In a fixture for car doors, a toggle clamp presses on the door's waist, and this arm carries the clamp out from a post. The post's face is the datum. An M8 screw comes through the post on the arm's axis and reaches 18 mm out of it. A corner bracket, 80 mm long and 38 mm wide, braces the arm from below with one M8 screw at 30 mm. The clamp stands on top, centred at 60 mm, on a base 60 mm long with two M6 screws 42 mm apart; users want to shift it for other doors. It presses with 1 kN at 190 mm from the post. The door's skin is 137 mm away at the arm's height. 150 fixtures a year.

The clamp has to shift along the arm, so slots are better than drilled holes. A 40 x 40 mm profile in 6063-T6 has an 8 mm slot in every side: the upper one takes the clamp's nuts and the lower one the bracket's. It is sawn to 130 mm, which stops 7 mm short of the door and leaves 40 mm beyond the clamp's base for moving it.

The clamp's 1 kN at 190 mm bends the arm with 190 N m, and with 230 N m once the clamp is moved out by those 40 mm. The section has about 7300 mm³, so that is 26 to 32 MPa. On the end screw alone, the greater moment would pull with 230 / 0.02 = 11.5 kN, which is why the bracket must share it. The profile's 6.8 mm core is tapped M8, 24 mm deep, at the post's end only. The other end needs no thread, only its burrs taken off, in the slots too: the nuts slide in there, and hands work beside it.

The part in build123d (millimetres):

```python
"""Clamp arm, stood on end: z = 0 is the end on the post's face, and z runs out along the arm. Its four sides are alike."""

import math
from functools import cache
from build123d import *

DRILL_POINT = 140
SLOT_W, PROFILE_CORE, PROFILE_WALL = 8.2, 6.8, 5
SLOTS = {40: (4.3, 20, 12.2), 30: (2.5, 16, 9)}  # lip, cavity width, depth
CLAMP_ARM = 130
DOWN = (0, 0, -1)
CUT = Mode.SUBTRACT


def facing(origin, way, x=None):
    """A place whose z points the given way."""
    return Plane(origin, x_dir=x, z_dir=way).location


def outline(points, plane=Plane.XY, edge=0.0):
    """A face through points (u, v) or (u, v, corner radius); edge chamfers the other outside corners."""
    spots = [Vector(p[0], p[1]) for p in points]
    turn = math.copysign(1, sum(a.cross(b).Z for a, b in zip(spots, spots[1:] + spots[:1])))
    runs = []
    for k, (p, here) in enumerate(zip(points, spots)):
        back, on = spots[k - 1] - here, spots[(k + 1) % len(spots)] - here
        a, b = back.normalized(), on.normalized()
        half = math.radians(a.get_angle(b)) / 2
        if len(p) > 2 and p[2]:
            reach = p[2] / math.tan(half)
            runs.append([here + a * reach, here + (a + b).normalized() * (p[2] / math.sin(half) - p[2]), here + b * reach])
        elif edge and len(p) == 2 and p[0] and b.cross(a).Z * turn > 0.99 and min(back.length, on.length) > 2.4 * edge:
            runs.append([here + a * edge, here + b * edge])
        else:
            runs.append([here])
    edges = []
    for run, following in zip(runs, runs[1:] + runs[:1]):
        if len(run) > 1:
            edges.append(Edge.make_three_point_arc(*run) if len(run) == 3 else Edge.make_line(*run))
        if (run[-1] - following[0]).length > 1e-6:
            edges.append(Edge.make_line(run[-1], following[0]))
    return plane.location * Face(Wire(edges))


def prism(points, z0, z1, plane=Plane.XY, mode=Mode.ADD):
    """Extrudes an outline between two heights above a plane."""
    return add(Solid.extrude(outline(points, plane.offset(z0)), plane.z_dir * (z1 - z0)), mode=mode)


def rectangle(x0, x1, y0, y1, radius=0):
    return [(x0, y0, radius), (x1, y0, radius), (x1, y1, radius), (x0, y1, radius)]


def cut_at(places, profile):
    tool = Solid.revolve(outline(profile, Plane.XZ), 360, Axis.Z)
    add([place * tool for place in places], mode=CUT)


def point_of(d, angle=DRILL_POINT):
    return d / 2 / math.tan(math.radians(angle / 2))


def holes(places, d, depth, blind=False, angle=DRILL_POINT):
    """Drilled holes that go down from each place."""
    cut_at(places, [(0, 0), (d / 2, 0), (d / 2, -depth), (0, -depth - blind * point_of(d, angle))])


def slotted(series, across, high):
    """The section of a slotted profile, so many cells across and high: its outline, its core holes and its hollow."""
    lip, cavity, depth = SLOTS[series]
    w, h, points = across * series / 2, high * series / 2, []
    slot = [(SLOT_W / 2, 0), (SLOT_W / 2, lip), (cavity / 2, lip), (cavity / 2, lip + 2), (SLOT_W / 2, depth)]
    for turn, half, out, count in ((0, w, h, across), (90, h, w, high), (180, w, h, across), (270, h, w, high)):
        side = [(-half + 1, -out, 0), *((series * (k + 0.5) - half + u, v - out, 0) for k in range(count) for u, v in [(-u, v) for u, v in slot] + slot[::-1]), (half - 1, -out, 0)]
        points += [tuple(Vector(*p).rotate(Axis.Z, turn))[:2] for p in side]
    cores = [(series * (i + 0.5) - w, series * (j + 0.5) - h) for i in range(across) for j in range(high)]
    a, b = w - series / 2 - 7, h - series / 2 - 7
    hollow = rectangle(-a, a, -b, b) if high > 1 else rectangle((cavity - series) / 2 + 2.5, (series - cavity) / 2 - 2.5, PROFILE_WALL - h, h - PROFILE_WALL) if across > 1 else None
    return points, cores, hollow


def profile(series, across, high, length):
    points, cores, hollow = slotted(series, across, high)
    prism(points, 0, length)
    holes([Pos(*at, length) for at in cores], PROFILE_CORE, length)
    if hollow:
        prism(hollow, 0, length, mode=CUT)


def threaded_cores(cores, z, way):
    holes([facing((*at, z), way) for at in cores], 8, 24)


@cache
def make_clamp_arm():
    with BuildPart() as part:
        profile(40, 1, 1, CLAMP_ARM)
        threaded_cores([(0, 0)], 0, DOWN)
    return part.part


result = make_clamp_arm()
```
